- Removable rear wall of an electronics cabinet, 600 mm wide.
- Datum: the cabinet's left edge (x) and the floor (z).
- It lies on two upright flanges, each 58 mm wide, with M4 nuts at x 40 and 560, z 170, 525 and 880. The cabinet's sides run from z 128; the lid's lip begins at z 922.
- Three round sockets with M28 threads and 38 mm flanges go low on the wall, for mains in, mains out and the console's plug. So do a fibre feed-through with an M20 thread and an M4 earth screw.
- Computers blow warm air backwards at z 560 to 910. They need at least 15,000 mm² of opening.
- The wall comes off for service, with its leads still on.
- One per cabinet, 20 a year.

This wall carries only sockets, and the flanges support it along both sides. So it can be a flat sheet, 1.52 mm thick, without a single bend: cut by laser and powder coated. It covers x 4 to 596 and ends 1 mm below the lid's lip, so it lifts off without touching the lid.

For the air I cut 48 upright slots, 6 × 60 mm, in two rows between z 715 and 845. Each gives about 352 mm², together 16,900 mm². Narrow slots keep fingers out and leave 10 mm of steel between them.

The sockets sit in one row at z 215, 70 mm apart, so their 38 mm flanges leave room for a hand on the plugs. Down there the leads hang to the floor and stay short inside. The earth screw sits next to the mains inlet, at x 90, because this wall must be bonded when it carries mains. Powder coat up to its hole would insulate the lug from the steel. So I have a circle of 12 mm round this hole masked on the inside before coating, and the earth lead's lug goes on the bare steel. A little grease keeps the bare rim round the lug from rusting.

CAD program (build123d, mm):

```python
"""Rack back, drawn flat: x from the cabinet's left edge as seen from the front, y up from the floor (the brief's z). The outer face is z = 0, and the thickness runs inward."""

import math
from build123d import *

CUT = Mode.SUBTRACT
CLEAR = {2: 2.4, 2.5: 2.9, 3: 3.4, 4: 4.5, 5: 5.5, 6: 6.6, 8: 9, 10: 11, 12: 13}
GAUGE_16 = 1.52


def path(corners):
    """The closed wire through corners (x, y) or (x, y, radius)."""
    ends = []
    for before, corner, after in zip([corners[-1], *corners], corners, [*corners[1:], corners[0]]):
        p = Vector(corner[:2])
        u, v = (Vector(before[:2]) - p).normalized(), (Vector(after[:2]) - p).normalized()
        radius, half = corner[2] if len(corner) > 2 else 0, math.radians(u.get_angle(v)) / 2
        ends.append((p + u * (radius / math.tan(half)), p + (u + v).normalized() * (radius / math.sin(half) - radius), p + v * (radius / math.tan(half))) if radius else (p, None, p))
    edges = []
    for (start, middle, end), (following, _, _) in zip(ends, [*ends[1:], ends[0]]):
        if middle is not None:
            edges.append(Edge.make_three_point_arc(start, middle, end))
        if (following - end).length > 1e-6:
            edges.append(Edge.make_line(end, following))
    return Wire(edges)


class Contour(BaseSketchObject):
    """A polygon with rounded corners."""

    def __init__(self, corners, mode=Mode.ADD):
        face = Face(path(corners))
        super().__init__(face if face.normal_at().Z > 0 else -face, mode=mode)


CASTOR_HEIGHT = 128
RACK_WIDTH = 600
RACK_TOP = 962
LID_HEIGHT = 40
RACK_BOTTOM, SIDE_TOP = CASTOR_HEIGHT, RACK_TOP - LID_HEIGHT
BACK_SCREWS = [(x, z) for x in (40, RACK_WIDTH - 40) for z in (170, 525, 880)]
BACK_PORTS = [(130, 215), (200, 215), (270, 215)]
BACK_FIBRE = (340, 215)
BACK_EARTH = (90, 215)  # mask a 12 mm circle round it on the inner face before coating: the lug needs bare steel

with BuildPart() as back:
    with BuildSketch():
        Contour([(4, RACK_BOTTOM, 3), (RACK_WIDTH - 4, RACK_BOTTOM, 3), (RACK_WIDTH - 4, SIDE_TOP - 1, 3), (4, SIDE_TOP - 1, 3)])
        with Locations(*BACK_SCREWS, BACK_EARTH):
            Circle(CLEAR[4] / 2, mode=CUT)
        with Locations((RACK_WIDTH / 2, 780)):
            with GridLocations(16, 70, 24, 2):
                SlotOverall(60, 6, rotation=90, mode=CUT)
        with Locations(*BACK_PORTS):
            Circle(14.15, mode=CUT)
        with Locations(BACK_FIBRE):
            Circle(10.15, mode=CUT)
    extrude(amount=GAUGE_16)

result = back.part
```
